At the lower end of a woodworking spindle, a cap has to clamp the front bearings' outer rings and keep fine dust out, with depths counted down from the nose housing's end face. The bearing's ring lies 4 mm inside the housing's 80 mm bore, the shaft is 58 mm across down to 7 deep and 72 below that, and eight M4 threads wait on radius 44, every 45 degrees. Sealing air arrives in that face on the same radius, 20 degrees past one of them, and must blow out round the shaft; a turning ring's lip seal runs on the cap at 98 mm diameter, 6.5 deep, that ring's floor lies 11 deep, and a tool change pushes the bearings outward with up to 5 kN.

The cap must bear on the bearing before it meets the housing, so its 79.96 spigot leaves 0.3 mm open at the face. Eight M4 screws share 5 kN at 625 N each, about 71 MPa. Their heads are sunk, because the cap ends 10 deep, 1 mm above the turning ring.

Dust meets a stepped gap: 0.5 mm round the 72 shaft, 0.5 over its shoulder and 0.4 round the 58. A 64 groove inside spreads the sealing air all round before it leaves.

The air comes through 2.5 mm drillings, with an O-ring in a counterbore at the face. The cross drilling is plugged where it breaks out at 4 deep, so its M3 hole stays 1 mm clear of the seal's lip.

C45 is turned in one chucking, which keeps spigot, labyrinth and seal track concentric.

The part in CadQuery (millimetres):

```python
"""Nose cap. Heights count up from the shaft's lower end face; the nose housing's end face, the brief's datum, lies at NOSE_Z."""

from math import cos, radians, sin
import cadquery as cq

EDGE = 0.5  # break on turned edges
PLAY = 0.04
GAP = 0.3  # at a face that must not bear before its neighbour


def polar(r, angle, z=0):
    return (r * cos(radians(angle)), r * sin(radians(angle)), z)


NOSE_D = 72
NOSE_H = 19
FRONT = (50, 80, 16, 8.7, 19)
FRONT_Z = 30
COLLAR_D = 58
SHOULDER_D = 74
CAP_Z = 16
NOSE_Z = 26
CAP_D = 98
LABYRINTH_Z = 21
DUCT_ANGLE = 200
NOSE_DUCT_R = 44
THROTTLE_D = 2.5
CAP_CROSS_Z = 22
DUCT_SEAL = 4
FACE_CORD = 1.5
FACE_GROOVE = 1.2

cap_r = CAP_D / 2
front_r = (FRONT[1] - PLAY) / 2
nose_r = (NOSE_D + 1) / 2
collar_r = (COLLAR_D + 0.8) / 2
shoulder_r = (SHOULDER_D - 1) / 2
recess_r = (COLLAR_D + 6) / 2
rim_z = NOSE_Z - GAP
seat_z = NOSE_H + 0.5
shoulder_z = FRONT_Z - 1.5

body = (
    cq.Workplane("XZ")
    .polyline([
        # outside, from below
        (cap_r - EDGE, CAP_Z),
        (cap_r, CAP_Z + EDGE),
        (cap_r, rim_z - EDGE),
        (cap_r - EDGE, rim_z),
        (front_r, rim_z),
        (front_r, FRONT_Z - EDGE),
        (front_r - EDGE, FRONT_Z),
        # inside, from above
        (shoulder_r, FRONT_Z),
        (shoulder_r, shoulder_z),
        (collar_r + EDGE, shoulder_z),
        (collar_r, shoulder_z - EDGE),
        (collar_r, LABYRINTH_Z + 3),
        (recess_r, LABYRINTH_Z + 3),
        (recess_r, LABYRINTH_Z),
        (collar_r, LABYRINTH_Z),
        (collar_r, seat_z + EDGE),
        (collar_r + EDGE, seat_z),
        (nose_r, seat_z),
        (nose_r, CAP_Z + EDGE),
        (nose_r + EDGE, CAP_Z),
    ])
    .close()
    .revolve(360, (0, 0, 0), (0, 1, 0))
)

# cap screws
body = (
    body.copyWorkplane(cq.Workplane("YX", origin=(0, 0, CAP_Z)))
    .polarArray(44, 0, 360, 8)
    .cboreHole(4.5, 8, 4.5, NOSE_Z - CAP_Z)
)

# sealing air, with the counterbore for an O-ring between two faces
body = (
    body.copyWorkplane(cq.Workplane("XY", origin=polar(NOSE_DUCT_R, DUCT_ANGLE, rim_z)))
    .pushPoints([(0, 0)])
    .cboreHole(THROTTLE_D, DUCT_SEAL + 2 * FACE_CORD, FACE_GROOVE - GAP, NOSE_Z - CAP_CROSS_Z)
)

# its way to the labyrinth, and the thread for its plug
cross = cq.Plane(
    origin=polar(cap_r, DUCT_ANGLE, CAP_CROSS_Z),
    xDir=(0, 0, 1),
    normal=polar(1, DUCT_ANGLE),
)
body = (
    body.copyWorkplane(cq.Workplane(cross))
    .pushPoints([(0, 0)])
    .cboreHole(THROTTLE_D, 3, 4.5, (CAP_D - COLLAR_D) / 2 + 1)
)

result = body
```
